A 10 kg camera head stands on two identical bent steel tubes, one 210 mm behind the other, and they need a piece between them that makes them act as one frame. From the middle at foot level, each 32 mm tube starts 314 mm to the side, leans inward by 14 degrees, bends at a radius of 64 mm and runs level 448 mm up. Rough ground shakes the head with 300 N fore and aft, 620 mm above the feet. A plate on top of the tubes holds the head by four M8 screws on a 96 mm circle, put in from below, with heads 13 mm across. It stands outdoors in desert wind, high on the vehicle, where mass counts. The yearly number is 20.

Four separate tube legs would each bend under the shaking. A sheet that ties them along their whole length turns it into push and pull: 300 × 620 / 210 / 2 = 443 N per leg, which is little for such a tube.

The sheet is 3 mm S235 and 178 mm wide, exactly the gap between the tubes' flanks. It follows their centreline up one side, across and down the other, so the welds lie at the tubes' widest point. Both bends are rolled to the tubes' own 64 mm radius; a sharp fold would leave a gap there.

Each leg has 34 slots of 60 × 7 mm, in two staggered columns. Together they save about 0.65 kg. Solid margins of 25 mm remain beside the welds, and the slots stop short of the bends, which therefore roll evenly.

Four 16 mm holes in the level part let the camera's screws and their heads through from below.

Cutting by laser makes the slots without a tool, which suits 20 a year.

CAD program (build123d, mm):

```python
"""Arch web."""

import math
from build123d import *

Z = Vector(0, 0, 1)
BOTH = (-1, 1)
ROOF_Z = 1190
RAIL_D = 32
ARCH_DEPTH = 210
ARCH_Z = 1647
ARCH_FOOT_X = 314
ARCH_LEAN = 14
ARCH_R = 64
ARCH_FOOT_T = 4
ARCH_WEB_T = 3
ARCH_FOOT_Z = ROOF_Z + ARCH_FOOT_T + 5
ARCH_SLOT, ARCH_SLOT_PITCH, ARCH_SLOT_ROWS = (60, 7), 20, 17
BASE_CIRCLE = 96


def sin(angle):
    return math.sin(math.radians(angle))


def cos(angle):
    return math.cos(math.radians(angle))


def tan(angle):
    return math.tan(math.radians(angle))


def on_circle(diameter, count, start=45):
    return [(diameter / 2 * cos(start + 360 * k / count), diameter / 2 * sin(start + 360 * k / count)) for k in range(count)]


def rods(points, way, diameter, length, mode=Mode.ADD):
    """Cylinders that start at the points."""
    with Locations(*[Plane(p, z_dir=way) for p in points]):
        Cylinder(diameter / 2, length, align=(Align.CENTER, Align.CENTER, Align.MIN), mode=mode)


def holes(points, way, diameter, reach=12):
    """Holes through the wall at the points."""
    rods([Vector(p) - Vector(way) * reach for p in points], way, diameter, 2 * reach, Mode.SUBTRACT)


def fold(thickness, radius, inside, *facets):
    """Folds sheet. Facets are corner lists on the face that looks at the point inside; each later facet begins with the edge that it hangs on."""
    corners = [[Vector(p) for p in facet] for facet in facets]
    middles = [sum(rim, Vector()) / len(rim) for rim in corners]
    first = sum((p.cross(q) for p, q in zip(corners[0], corners[0][1:] + corners[0][:1])), Vector()).normalized()
    normals, rims, bends = [first if first.dot(middles[0] - Vector(inside)) > 0 else -first], list(corners), []

    def trimmed(rim, point, way):
        kept = []
        for p, q in zip(rim, rim[1:] + rim[:1]):
            a, b = (p - point).dot(way), (q - point).dot(way)
            kept += [p] * (a > -1e-7) + ([p + (q - p) * (a / (a - b))] if a * b < -1e-9 else [])
        return kept

    for child, (a, b, *_) in enumerate(corners[1:], 1):
        along = (b - a).normalized()
        parent = next(k for k in range(child) if all(abs((p - middles[k]).dot(normals[k])) < 1e-4 for p in (a, b)))
        out, on = [(v - along * v.dot(along)).normalized() for v in (a - middles[parent], middles[child] - a)]
        normal, angle = normals[parent], out.get_angle(on)
        sense = 1 if on.dot(normal) > 0 else -1
        reach = radius + thickness * (sense > 0)
        setback = reach * tan(angle / 2)
        normals.append(normal * cos(angle) - out * (sense * sin(angle)))
        rims[parent], rims[child] = trimmed(rims[parent], a - out * setback, -out), trimmed(rims[child], a + on * setback, on)
        bends.append((parent, child, a - out * setback, a + on * setback, along, out, on, sense, reach, angle))
    solids = [Solid.extrude(Face(Wire.make_polygon(rim)), normal * thickness) for rim, normal in zip(rims, normals)]
    for parent, child, start, end, along, out, on, sense, reach, angle in bends:
        spans = [[(p - point).dot(along) for p in rims[k] if abs((p - point).dot(way)) < 1e-5] for k, point, way in ((parent, start, out), (child, end, on))]
        p, q, normal = start + along * max(map(min, spans)), start + along * min(map(max, spans)), normals[parent]
        edge = Face(Wire.make_polygon([p, q, q + normal * thickness, p + normal * thickness]))
        solids.append(Solid.revolve(edge, angle, Axis(start + normal * (sense * reach), out.cross(normal) * sense)))
    add(solids[0].fuse(*solids[1:], tol=1e-5))


def channel(thickness, radius, inside, section, ys, base=0):
    """Folds a section of (x, z) that runs along y; base numbers the facet that stays flat."""
    strip = lambda p, q: [(p[0], ys[0], p[1]), (p[0], ys[1], p[1]), (q[0], ys[1], q[1]), (q[0], ys[0], q[1])]
    onward, backward = section[base:], section[base::-1]
    fold(thickness, radius, inside, *map(strip, onward, onward[1:]), *map(strip, backward, backward[1:]))


ARCH_H = ARCH_Z - ARCH_FOOT_Z
ARCH_TOP_X = ARCH_FOOT_X - ARCH_H * tan(ARCH_LEAN)

with BuildPart() as web:
    half, t = ARCH_DEPTH / 2 - RAIL_D / 2, ARCH_WEB_T
    top, foot = (ARCH_TOP_X - t / 2 * tan(45 - ARCH_LEAN / 2), ARCH_H - t / 2), (ARCH_FOOT_X - t / 2 / cos(ARCH_LEAN), 0)
    channel(t, ARCH_R - t / 2, (0, 0, 0), [(-foot[0], 0), (-top[0], top[1]), top, foot], (-half, half), 1)
    for s in BOTH:
        leg = Plane((s * ARCH_FOOT_X, 0, 0), x_dir=(0, s, 0), z_dir=(s * cos(ARCH_LEAN), 0, sin(ARCH_LEAN)))
        with BuildSketch(leg):
            with Locations(*[(u * 34, 55 + (k + (u > 0) / 2) * ARCH_SLOT_PITCH) for u in BOTH for k in range(ARCH_SLOT_ROWS)]):
                SlotOverall(*ARCH_SLOT)
        extrude(amount=t, both=True, mode=Mode.SUBTRACT)
    holes([(x, y, ARCH_H) for x, y in on_circle(BASE_CIRCLE, 4)], Z, 16)  # let the camera base's screws in

result = web.part
```
